Pressed by a thumb, this part frees the plug of a quick-disconnect socket; released, it locks it. Heights are from the plug's axis, depths from the part's front face.

- Slides vertically in a groove 1.2 mm wide and 14.6 mm across, behind lips 12.2 mm apart, in an 18.8 mm round head.
- Plug: 11.6 mm seal must pass when open; 10.9 mm nose is caught in a groove 1.2 mm wide with an 8.6 mm floor.
- Lock pin at −7.6 mm: its 1.3 mm neck stops the part when locked; its 2.2 mm step holds it 1.5 mm lower.
- Spring, 4.8 mm across, at depth 4.65 mm, standing on a floor at +6.2 mm, 5.7 mm long when locked.
- Down stop: a flat at +9.5 mm, from depth 8.4 to 11 mm.
- Plug pulls forward with 165 N steadily, 400 N at worst; thumb up to 70 N.
- Drips of fresh water. 30,000 a year.

One bent strip does it all: a sliding plate with the plug's opening, and a pad folded back over the spring and the stop. It is 1 mm thick for the 1.2 mm groove, and made in a progressive die.

The opening is 12 mm wide. Its lower edge sits at −4.4 mm locked, inside the plug's groove, and at −5.9 mm open, 0.1 mm clear of the seal. Below it a 2.4 mm slot admits the pin's step, and a 1.5 mm notch takes only the neck.

The bridge under the notch is 1.45 mm high, modulus 0.242 mm³. The steady pull, spread evenly, gives about 82.5 × 3 / 0.242 = 1020 MPa. So the strip is 420 stainless, bent soft at 1.5 mm inside radius, then hardened to yield near 1250 MPa and passivated. The 400 N pull needs a test, since it relies on the load moving toward the lips. The pad, 12.3 × 9.8 mm, reaches over the stop.

CAD program (CadQuery, mm):

```python
"""Latch plate, locked; z from the plug's axis, x from the face of the lips, so the plate's front face is at x = 1.45."""

import cadquery as cq
from math import cos, radians, sin, sqrt

HEAD_D = 18.8
LIP_T = 1.4
GROOVE_W, GROOVE_SPAN = 1.2, 14.6
PIN_Z = -7.6
PIN_NECK_D = 1.3
PIN_D = 2.2
PLATE_T, PLATE_W = GROOVE_W - 0.2, GROOVE_SPAN - 0.2
BEND_R = 1.5 * PLATE_T  # the least that the annealed strip bears across its grain
PLATE_X = LIP_T + 0.05
LATCH_TRAVEL = 1.5  # from locked to held open, where the opening clears the plug's ring
OPENING_W, OPENING_L, LOCK_Z = 12, 12.9, -4.4
SLOT_W = PIN_D + 0.2
NOTCH_W = PIN_NECK_D + 0.2
FOOT_Z = -9.7  # a little below the head, for a strong bridge under the notch
SHOULDER_Z, NECK_Z, NECK_W, CORNER_R = 8.6, 10, 7.6, 0.5
PAD_Z, PAD_W, PAD_L, PAD_X = 11.9, 12.3, 9.8, 6.3  # underside, width, length, middle
BEND_X, BEND_Z = PLATE_X + PLATE_T + BEND_R, PAD_Z - BEND_R
PAD_ROOT_W = PAD_W - PAD_L + sqrt(PAD_L**2 - 4 * (PAD_X - BEND_X) ** 2)
FLARE = [(0, NECK_W), (30, 8), (60, 9.7), (90, PAD_ROOT_W)]  # angle round the bend, width


def slide_outline():
    """The plate's sliding part, up to the bend; its foot runs out into the head at both heels."""
    heel_z = -sqrt(HEAD_D**2 - PLATE_W**2) / 2
    return (
        cq.Workplane("YZ", origin=(PLATE_X, 0, 0))
        .moveTo(-PLATE_W / 2, heel_z)
        .threePointArc((0, FOOT_Z), (PLATE_W / 2, heel_z))
        .lineTo(PLATE_W / 2, SHOULDER_Z)
        .lineTo(NECK_W / 2, NECK_Z)
        .lineTo(NECK_W / 2, BEND_Z)
        .lineTo(-NECK_W / 2, BEND_Z)
        .lineTo(-NECK_W / 2, NECK_Z)
        .lineTo(-PLATE_W / 2, SHOULDER_Z)
        .close()
        .extrude(PLATE_T)
        .edges("|X")
        .filter(lambda e: e.Center().z < NECK_Z + 0.1)
        .fillet(CORNER_R)
    )


def plate_window():
    """The plug's opening, the wide slot for the pin's step and the notch for its neck."""
    rest_z = PIN_Z + LATCH_TRAVEL - sqrt(PIN_D**2 - NOTCH_W**2) / 2  # the notch's corners, which rest on the step
    ends = [(OPENING_W, OPENING_L, LOCK_Z),
            (SLOT_W, OPENING_W, rest_z + (sqrt(SLOT_W**2 - NOTCH_W**2) - SLOT_W) / 2),
            (NOTCH_W, OPENING_W, PIN_Z - PIN_NECK_D / 2)]
    window = cq.Workplane("YZ", origin=(PLATE_X, 0, 0))
    for width, length, low in ends:
        window = window.pushPoints([(0, low + length / 2)]).slot2D(length, width, 90).extrude(PLATE_T)
    corners = window.edges("|X").sort(lambda e: (e.Center() - cq.Vector(PLATE_X, 0, LOCK_Z)).Length)[:2]
    return corners.fillet(CORNER_R)


# the bend, which widens from the neck to the pad
sections = []
for angle, width in FLARE:
    c, s = cos(radians(angle)), sin(radians(angle))
    plane = cq.Plane(origin=(BEND_X, 0, BEND_Z), xDir=(-c, 0, s), normal=(s, 0, c))
    sections.append(cq.Workplane(plane).center(BEND_R + PLATE_T / 2, 0).rect(2 * PLATE_T, width).val())
ring = (
    cq.Workplane("XZ", origin=(BEND_X, 0, BEND_Z))
    .circle(BEND_R + PLATE_T)
    .circle(BEND_R)
    .extrude(PAD_W, both=True)
)
bend = cq.Workplane(obj=cq.Solid.makeLoft(sections)).intersect(ring)

# sliding part
slide = slide_outline().cut(plate_window())

# thumb pad
pad = (
    cq.Workplane("XY", origin=(0, 0, PAD_Z))
    .moveTo(BEND_X, -PAD_ROOT_W / 2)
    .threePointArc((PAD_X, -PAD_W / 2), (PAD_X + PAD_L / 2, -(PAD_W - PAD_L) / 2))
    .lineTo(PAD_X + PAD_L / 2, (PAD_W - PAD_L) / 2)
    .threePointArc((PAD_X, PAD_W / 2), (BEND_X, PAD_ROOT_W / 2))
    .close()
    .extrude(PLATE_T)
)

result = slide.union(bend).union(pad)
```
